An indoor delivery robot needs a left outer cover for its upper half, which takes knocks from trolleys and must come off without taking out compartments or door mechanisms. Coordinates are in mm: x forward, y left, z up from the floor. The frame's outer face, y 192, has rubber grommets of 8 mm bore at (x, z) = (-150, 615), (-150, 812), (-10, 700) and (-10, 812). Another sits in the head at (-16, 166, 1021). A door post has its front face at x 46 and an M4 thread at y 203, z 860. Near the door, a shelf's lip has its outer face at y 190, flat from z 583 to 598 and reaching forward to x 104, and the frame's top reaches forward to x 116 between z 879 and 900. The lower cover meets it at z 571, and the rear cover along x -194 to -186. The door's edge runs from x 111 at z 595 by x 102 at z 795 to x 147 at z 945, with a gap of 3 mm to this cover, and the head's parts lie above. The outer skin is 225 from the centre plane at z 570 and 217 at z 850. We need 3,000 a year.

The cover has to pull straight off sideways, so it holds by five hollow pegs in the grommets and a single screw. The screw goes through a 16 mm wide tab on the door post's front, where the open door gives access.

I mould it in PC-ABS with a 3 mm wall. The pegs are 8.3 mm across at the tip, for a light squeeze in the 8 mm bores. Their walls grow to only about 1.7 mm at the root, which limits sink marks on the visible side. Two thin ribs beside each peg bear on its grommet and set the depth.

At the bottom and rear the wall thins to a 1.4 mm tongue that lies under the neighbouring covers, so the seams show no gap into the robot, and those covers come off first. Two upright and two level ribs stiffen the flat middle. Near the door, where there are no pegs, two more ribs reach in to bear on the structure.

CAD program (CadQuery, mm):

```python
"""Upper shell left."""

import math
import cadquery as cq

WALL = 3
SEAM = 0.6
LAP, LAP_PLAY = 4, 0.2  # the half laps under the waist and rear seams
DRAFT = 0.6
FULL = 4.2  # fullness of the plan's corners: 2 is an ellipse
HULL = [(10, -267, 263, 221), (100, -270, 268, 224), (170, -273, 270, 226), (260, -274, 267, 227), (380, -272, 261, 227), (475, -267, 255, 226),
        (570, -261, 248, 225), (720, -251, 238, 222), (800, -245, 232, 219), (850, -240, 226, 217), (890, -230, 216, 213), (925, -210, 203, 209),
        (975, -174, 175, 201), (1010, -149, 154, 195), (1036, -138, 139, 190), (1060, -132, 125, 184), (1072, -124, 118, 180), (1083, -111, 112, 176),
        (1100, -84, 102, 169)]
WAIST, BAND_TOP, SHOULDER, DOOR_TOP = 571, 592, 849, 945
REAR_SEAM = [(-190, 60), (-195, 144), (-197, 300), (-194, WAIST), (-190, 720), (-186, SHOULDER)]
DOOR_SEAM = [(127, 225), (117, 422), (109, 580), (103, 690), (99, 795), (102, 831), (110, 855), (125, 880), (140, 908), (145, 932), (144, DOOR_TOP), (139, 960)]
BROW_SEAM = [(144, DOOR_TOP), (138, 959), (124, 974)]
NECK_SEAM = [(-52, SHOULDER), (-24, 851), (3, 857), (29, 871), (53, 898), (74, 926), (83, 946), (77, 962), (57, 977)]
HEAD_SLOPE, HEAD_Z = 24, 1033
HEAD = cq.Plane(origin=(0, 0, HEAD_Z), xDir=(math.cos(math.radians(HEAD_SLOPE)), 0, -math.sin(math.radians(HEAD_SLOPE))),
                normal=(math.sin(math.radians(HEAD_SLOPE)), 0, math.cos(math.radians(HEAD_SLOPE))))
LIGHT_HIGH = -24
LIGHT_BACK = -130
LIGHT_END = [(30, -25.7), (26, -35), (12, -45), (-12, -50.8)]
RIM_HALF = 100  # the head rim's seams
SHEET_T = 2
FRAME_Y = 190
FRAME_FRONT = 30
TIERS = (268, BAND_TOP)  # the floors of the lower and upper compartments
SHELL_PEGS = ([(-150, 225), (-150, 540), (-10, 540), (-10, 345)], [(-150, 615), (-150, 812), (-10, 700), (-10, 812)])  # lower, upper
SHELF_PAD, SHELF_PAD_DROP, BROW_PAD, BROW_PAD_Z = (50, 98), 4, (62, 92), 890  # near the doors, pads bear on the shelves' lips and on the top of the frame
SHELL_TAB_Z, SHELL_TAB_W, SHELL_TAB_T, SHELL_TAB_TIP = 268, 16, 1.6, 196  # each shell's tab on its door post; z from its compartment's floor
EAR_S, EAR_H, BRACKET_EAR = -10, -18, 166
HINGE_Y = 203
PEG = (8.3, 6.3)
PEG_L = 4.5
TALL_RIB = 1.1
POST_BAR = 16
Y, Z = cq.Vector(0, 1, 0), cq.Vector(0, 0, 1)
FAR = 400


def tangent(angle):
    return math.tan(math.radians(angle))


def steps(first, last, pitch):
    count = round(abs(last - first) / pitch)
    return [first + (last - first) * k / count for k in range(count + 1)]


def row_at(rows, z):
    """The row at height z, on fair curves through the given rows that never overshoot them."""
    k = max(0, min(len(rows) - 2, sum(r[0] <= z for r in rows) - 1))
    rate = lambda a, i: (rows[a + 1][i] - rows[a][i]) / (rows[a + 1][0] - rows[a][0])

    def slope(a, i):
        p, q = rate(max(a - 1, 0), i), rate(min(a, len(rows) - 2), i)
        return 2 * p * q / (p + q) if p * q > 0 else 0

    h = rows[k + 1][0] - rows[k][0]
    t = (z - rows[k][0]) / h
    return [(1 + 2 * t) * (1 - t) ** 2 * rows[k][i] + t * (1 - t) ** 2 * h * slope(k, i) + t * t * (3 - 2 * t) * rows[k + 1][i] + t * t * (t - 1) * h * slope(k + 1, i)
            for i in range(1, len(rows[0]))]


def seam_x(seam, z):
    return row_at([(b, a) for a, b in seam], z)[0]


def full_circle(angle, fullness):
    c, s = math.cos(math.radians(angle)), math.sin(math.radians(angle))
    r = (abs(c) ** fullness + abs(s) ** fullness) ** (-1 / fullness)
    return r * c, r * s


def skin_point(angle, z):
    """The point of the hull at height z: angle 0 is its front, 90 its left side, 180 its back."""
    rear, front, half = row_at(HULL, z)
    u, v = full_circle(angle, FULL)
    return cq.Vector((rear + front) / 2 + u * (front - rear) / 2, v * half, z)


def half_width(x, z):
    rear, front, half = row_at(HULL, z)
    return half * max(1 - abs((2 * x - rear - front) / (front - rear)) ** FULL, 0) ** (1 / FULL)


def sunk(a, z, depth):
    """The point that lies depth under skin_point(a, z)."""
    normal = (skin_point(a + 0.2, z) - skin_point(a - 0.2, z)).cross(skin_point(a, z + 2) - skin_point(a, z - 2)).normalized()
    return skin_point(a, z) - normal * depth


def body(angles, heights, depth=0.0):
    """A solid lofted through level sections of the hull, each a spline that a straight line closes."""
    sections = []
    for z in heights:
        points = [sunk(a, z, depth) for a in steps(*angles, 6)]
        if z in (heights[0], heights[-1]):
            points = [cq.Vector(p.x, p.y, z) for p in points]
        curve = cq.Edge.makeSpline(points, parameters=[float(k) for k in range(len(points))])
        sections.append(cq.Wire.assembleEdges([curve, cq.Edge.makeLine(points[-1], points[0])]))
    return cq.Solid.makeLoft(sections)


def across(runs, y0=-FAR, y1=FAR):
    """A side view (x, z), extruded across the robot.

    Its runs of points are joined by straight lines; a run of three or more is a spline.
    """
    view = cq.Workplane("XZ", origin=(0, y0, 0)).moveTo(*runs[0][0])
    end = runs[0][0]
    for run in runs:
        if math.dist(end, run[0]) > 1e-6:
            view = view.lineTo(*run[0])
        if len(run) > 2:
            view = view.spline(run[1:], includeCurrent=True)
        elif len(run) == 2:
            view = view.lineTo(*run[1])
        end = run[-1]
    return view.close().extrude(y0 - y1)


def beside(points, gap):
    """The run of points moved by gap to its left."""
    moved = []
    for k, (x, z) in enumerate(points):
        (ax, az), (bx, bz) = points[max(k - 1, 0)], points[min(k + 1, len(points) - 1)]
        length = math.hypot(bx - ax, bz - az)
        moved.append((x - gap * (bz - az) / length, z + gap * (bx - ax) / length))
    return moved


def seam_run(seam, z0, z1, shift=0.0):
    return [(seam_x(seam, z) + shift, z) for z in steps(z0, z1, 18)]


def head_point(s, y, h):
    return HEAD.toWorldCoords((s, y, h))


def head_xz(s, h):
    return head_point(s, 0, h).x, head_point(s, 0, h).z


def pin(at, way, d, length, draft):
    """A round pin from at along way, d across at its start; it grows by its draft."""
    return cq.Solid.makeCone(d / 2, d / 2 + length * tangent(draft), length, at, way)


def collar(at, way, size=PEG, length=70, draft=DRAFT):
    """A thin tube, drafted inside and out, from its tip at, along way into the wall."""
    return pin(at, way, size[0], length, draft).cut(pin(at, way, size[1], length, -draft))


def peg(seat, way, beside):
    """A hollow peg for the grommet in a sheet's face at seat, and the two ribs by which it bears on the grommet."""
    seat = cq.Vector(seat)
    return [collar(seat - way * PEG_L, way), *[rib(*[seat + way * 2 + beside * (side * reach) for reach in (3.8, 7.8)], way, 60, TALL_RIB) for side in (-1, 1)]]


def rib(a, b, way, length=40, tip=1.4):
    """A drafted rib whose edge runs from a to b, standing along way into the wall."""
    a, b = cq.Vector(a), cq.Vector(b)
    run = (b - a).normalized()
    side = run.cross(way).normalized()
    faces = [[a + way * h - run * g + side * (tip / 2 + g), b + way * h + run * g + side * (tip / 2 + g),
              b + way * h + run * g - side * (tip / 2 + g), a + way * h - run * g - side * (tip / 2 + g)] for h, g in ((0, 0), (length, length * tangent(DRAFT)))]
    return cq.Solid.makeLoft([cq.Wire.makePolygon(corners, close=True) for corners in faces], True)


LEFT = (-6, 186)
HIGH_ROWS = steps(532, 1096, 12)
GAP = SEAM / 2
SHELL_Y = FRAME_Y + SHEET_T


def side_rib(a, b):
    """A rib inside a side shell from (x, z) to (x, z), 8 high at its ends."""
    return rib(*[(x, half_width(x, z) - WALL - 8, z) for x, z in (a, b)], Y)


def shell_tab(tier):
    """The middle of the tab that lies on the door post's front."""
    return cq.Vector(FRAME_FRONT + POST_BAR + SHELL_TAB_T / 2, HINGE_Y, TIERS[tier] + SHELL_TAB_Z)


def shell_fixings(tier):
    """Four pegs, the tab, and a pad on the shelf's lip."""
    tab = rib(*[shell_tab(tier) + cq.Vector(0, SHELL_TAB_TIP - HINGE_Y, k * SHELL_TAB_W / 2) for k in (-1, 1)], Y, tip=1.28)
    pad = rib(*[(x, FRAME_Y, TIERS[tier] - SHELF_PAD_DROP) for x in SHELF_PAD], Y, tip=TALL_RIB)
    return [tab, pad, *[solid for x, z in SHELL_PEGS[tier] for solid in peg((x, SHELL_Y, z), Y, Z)]]


def light_top(s, gap):
    return head_xz(s, LIGHT_HIGH - (s - LIGHT_BACK) * tangent(DRAFT) + gap)


def neck_edge(gap):
    """The seam round the neck's recess, from the shoulder to the end of the light bar."""
    run = beside(NECK_SEAM + [head_xz(*LIGHT_END[0])], gap)
    return run[:-1] + [light_top(LIGHT_END[0][0], -gap)]


def brow_edge(gap):
    """The seam between the bezel and the side shell, from the door's top up on to the slope."""
    return [(BROW_SEAM[0][0] - gap, DOOR_TOP), *beside(BROW_SEAM, gap)[1:], head_xz(105, -gap)]


def make_upper_shell_left():
    """Its tongues lie under the lower shell and the upper rear cover."""
    skin = lambda depth: body(LEFT, HIGH_ROWS, depth)
    keep = across([seam_run(REAR_SEAM, SHOULDER - GAP, WAIST - LAP, -LAP), seam_run(DOOR_SEAM, WAIST - LAP, DOOR_TOP)[:-1] + brow_edge(GAP)[:1], brow_edge(GAP),
                   [head_xz(-160, -GAP)], [light_top(-160, GAP)], neck_edge(-GAP)[:0:-1] + [(NECK_SEAM[0][0], SHOULDER - GAP)]], RIM_HALF + GAP)

    ribs = [side_rib((x, 590), (x, 835)) for x in (-120, -45)] + [side_rib((-135, z), (10, z)) for z in (725, 780)]
    ribs += [rib(*[(x, SHELL_Y, BROW_PAD_Z) for x in BROW_PAD], Y, tip=TALL_RIB)]
    room = skin(WALL).cut(*shell_fixings(1), *peg(head_point(EAR_S, BRACKET_EAR, EAR_H), Y, HEAD.xDir), *ribs)

    # the outer half of the wall goes behind the rear seam and below the waist
    behind = across([seam_run(REAR_SEAM, WAIST - 20, SHOULDER + 10, GAP), [(-FAR, SHOULDER + 10)], [(-FAR, WAIST - 20)]])
    below = cq.Workplane("XY", origin=(0, 0, WAIST - 60)).box(2 * FAR, 2 * FAR, 60 + GAP, centered=(True, True, False))
    lap = behind.union(below).cut(skin((WALL + LAP_PLAY) / 2))

    tab_hole = cq.Workplane("YZ", origin=shell_tab(1).toTuple()).circle(4.5 / 2).extrude(2, both=True)
    return cq.Workplane(obj=skin(0)).cut(lap).intersect(keep).cut(room).cut(tab_hole)


result = make_upper_shell_left()
```
